- End stop for a pneumatic gripper jaw; one type serves both ends of the travel.
- Datum: the floor of its recess. The recess is 14.6 mm in diameter, and 1.1 mm deep in one place and 1.7 mm in the other.
- The opposite part must touch it 3 mm above that floor.
- An 8 mm rod passes through the middle and must stay free.
- It is struck by a flat ring, 13.4 mm across in the smaller case, with up to 344 N at every stroke.
- Metal meets metal 0.7 mm after first touch at the 1.1 mm recess, and 1.2 mm after it at the other. This must not happen in normal running.
- Greasy air, 5 to 70 °C.
- It must stay put without glue. 2,000 a year.

A plain washer does the whole job, and a steel-rule die cuts it from 3 mm strip with no mould to pay for. Nitrile stands the grease and the heat.

The outside is 15 mm, 0.4 mm over the recess, so it grips by itself. The bore is 10 mm when loose, and the press fit closes it to about 9.5 mm. That leaves about 0.75 mm all round the rod, into which the rubber can bulge when squeezed. A squeeze of 0.4 mm over the whole face displaces 0.4 x π/4 x (14.6² − 9.5²) = 39 mm³, and the room round the rod is then 2.6 x π/4 x (9.5² − 8²) = 54 mm³, so the rod stays free.

On the smaller striking ring, with the bore taken at its loose 10 mm to be safe, the load is 344 N over π/4 x (13.4² − 10²) = 62 mm², or 5.5 MPa. This calls for a hard grade, 90 Shore A. I estimate that it gives 0.3 to 0.4 mm, within the 0.7 mm available at the tighter place. Its life under repeated strokes has to be tested.

The part in OpenSCAD (millimetres):

```openscad
// Cushion.

$fn = 96;

cushion_d = 15;
cushion_id = 10;
cushion_t = 3;  // 90 Shore A; gives 0.3 to 0.4 under the piston's force and bulges inward

eps = 0.01;

module ring(d, bore, thickness) {
    difference() {
        cylinder(d = d, h = thickness);
        translate([0, 0, -eps])
            cylinder(d = bore, h = thickness + 2 * eps);
    }
}

ring(cushion_d, cushion_id, cushion_t);
```
